Each storage tray of a robot is a thin steel sheet that sticks out fore and aft from one cross tube. Two ribs under it carry the load into the tube. With eight trays a robot, that makes 8,000 ribs a year.

Datum: the tray's upper face, above the tube's centre; x toward the front. The sheet is 1.5 mm thick and flat from x = -420.5 to 152.5. At the rear it bends up into a stop, whose back is at -424. In front it bends up at 20 degrees into a hump 7 mm high and falls away again at the same angle. Its bends have a 2 mm inner radius. The rib runs under the middle of the hump, which must not dent. The tube is 25 mm deep and 40 mm high, with its top at -14. Stay above -54, the tube's underside.

A box of 30 kg rests on both ribs. Its base is 570 mm long, and lies from x = -418 to 152 when stored. While it is being pushed in, all its weight can stand on the two humps.

The worst moment is when the box slides off the humps and bears only on its two end edges: 73.5 N on each rib, 405 mm behind the tube, gives 29.8 N·m. With all its weight on the humps, 147 N on each rib, 160 mm ahead of the tube, gives 23.5 N·m. A flat rib on edge suits that, laser-cut from 3 mm S235 and welded to sheet and tube. Just behind the tube it is about 37 mm high, so the stress is 29,800 / 680 = 44 MPa. Just ahead of it the rib is about 38 mm high, and the stress 23,500 / 709 = 33 MPa.

Behind the tube the rib tapers to a height of 24.5 mm, as the moment falls off toward the rear. It ends 12 mm short of the tray's rear edge.

Ordinary welded tube may be 0.5 mm oversize, and a notch of 25.2 mm, close round a tube of exactly 25 mm, would then be 0.3 mm too narrow to go on. So the notch is 25.8 mm wide. That leaves 0.15 mm on each side of the largest tube and 0.4 mm on each side of one of exactly 25 mm, where the rib places itself for welding to within 0.4 mm. Over the tube 12.5 mm of rib remain, and the welds carry the moment into the tube.

The front end follows the hump's underside up, over a 2 mm radius at the crest, and 12 mm down the other side. This fills the hump, so the sheet can't be beaten flat.

The model, in build123d:

```python
"""Tray rib."""

import math
from build123d import *

def tan(angle):
    return math.tan(math.radians(angle))


TRAY_X = (-424, 152.5)
TRAY_T = 1.5
RAMP_H = 7
RAMP_ANGLE = 20
TRAY_BEND = 2
MEMBER = (25, 40, 3)
MEMBER_DROP = 34
CUT = Mode.SUBTRACT


def patch(u0, u1, v0, v1, r=0, mode=Mode.ADD):
    with Locations(((u0 + u1) / 2, (v0 + v1) / 2)):
        if r:
            RectangleRounded(abs(u1 - u0), abs(v1 - v0), r, mode=mode)
        else:
            Rectangle(abs(u1 - u0), abs(v1 - v0), mode=mode)


def outline(points, mode=Mode.ADD):
    area = sum(a[0] * b[1] - a[1] * b[0] for a, b in zip(points, points[1:] + points[:1]))
    Polygon(*(points if area > 0 else points[::-1]), align=None, mode=mode)


t, r, rear = TRAY_T, TRAY_BEND, TRAY_X[0] + 12
root, peak = TRAY_X[1] + (r + t) * tan(RAMP_ANGLE / 2), RAMP_H - t - r + r / math.cos(math.radians(RAMP_ANGLE))
crest = root + (peak + t) / tan(RAMP_ANGLE)
with BuildPart() as rib:  # its nose fills the tray's hump and is welded to it
    with BuildSketch(Plane.XZ) as side:
        outline([(rear, -t), (rear, -26), (40, -40), (crest + 12, -14), (crest + 12, peak - 12 * tan(RAMP_ANGLE)), (crest, peak), (root, -t)])
        fillet(side.vertices().sort_by(Axis.Y)[-1], r)
        patch(-MEMBER[0] / 2 - 0.4, MEMBER[0] / 2 + 0.4, -80, MEMBER[1] / 2 - MEMBER_DROP, 2, CUT)  # welded tube may be 0.5 oversize
    extrude(amount=1.5, both=True)

result = rib.part
```
